On each side of a clamshell bucket half, a 25.4 mm thick cutter is welded to the outside of a 4.76 mm side plate. Both are of 450 HB wear steel. The jump in stiffness at the cutter's back edge invites cracks in the thin plate. A small reinforcement is wanted there.

Coordinates are from the pivot axis, outward and up:
- The cutter's back edge runs straight up at -16 to a crook at (-16, -150). It then slopes to (25, -75) and turns straight up again.
- The reinforcement lies on the side plate's outer face and is welded to it.
- A carrier ear of 62 mm radius turns about the pivot in the same layer.
- A 35 kN push at the cutter's toe, 516 mm below the pivot, has to pass into the plate here.
- The same piece should serve left and right. 800 a year.

The thin plate needs an intermediate step, so I choose 6.35 mm S355. It is thicker than the side plate, far thinner than the cutter, and welds to both with low-hydrogen filler. The thick, hard cutter is preheated to about 125 °C first, or it can crack beside the weld. A flat laser-cut piece has no hand: turned over, it fits the other side.

It seats in the cutter's crook and follows the sloping edge as a band about 36 mm wide. Below the crook it runs on for 55 mm and narrows to 10 mm, so the added stiffness fades out instead of stopping at a square end.

Only the crook and the slope locate it. Its short upright edge stands 0.5 mm clear of the cutter's head, so cutting tolerance cannot hold it off its seat. The top corner beside the head is cut to a 67 mm radius about the pivot, 5 mm outside the turning ear.

The part in FreeCAD (millimetres):

```python
"""Gusset."""

import FreeCAD as App
import Part
from FreeCAD import Vector
from math import cos, radians, sin


def polar(r, angle, about=(0, 0)):
    return about[0] + r * cos(radians(angle)), about[1] + r * sin(radians(angle))


PIVOT_X = 104
T_1_4 = 6.35
LIP = (0.2 - PIVOT_X, -516)
FLOOR_ANGLE = 10
BEVEL = 30
NOTCH_R = 67  # room for the end plate
CUTTER_W = 88
CUTTER_BACK = 0.5  # so that the blades meet first
CUTTER_X, CUTTER_TOE = LIP[0] + CUTTER_W, polar(CUTTER_BACK / cos(radians(FLOOR_ANGLE + BEVEL)), FLOOR_ANGLE + BEVEL, LIP)
CUTTER_HEAD = [(CUTTER_X, -150), (25, -75), (25, -30), (-74, -30), (CUTTER_TOE[0], -85)]
GUSSET_T, GUSSET_TOP, GUSSET_EDGE = T_1_4, -53, [(CUTTER_X, -205), (-6, -205), (70, -72)]
GUSSET_RELIEF = 0.5  # it seats in the crook of the cutter, and stands clear of the cutter's head

crook, head = Vector(*CUTTER_HEAD[0], 0), Vector(*CUTTER_HEAD[1], 0)
corner = head + (head - crook) * (GUSSET_RELIEF / (head - crook).x)
points = [Vector(x, y, 0) for x, y in GUSSET_EDGE] + [Vector(corner.x, GUSSET_TOP, 0), corner, crook]
gusset = Part.Face(Part.makePolygon(points + points[:1])).extrude(Vector(0, 0, GUSSET_T))
gusset = gusset.cut(Part.makeCylinder(NOTCH_R, GUSSET_T))

result = gusset
Part.show(result)
```
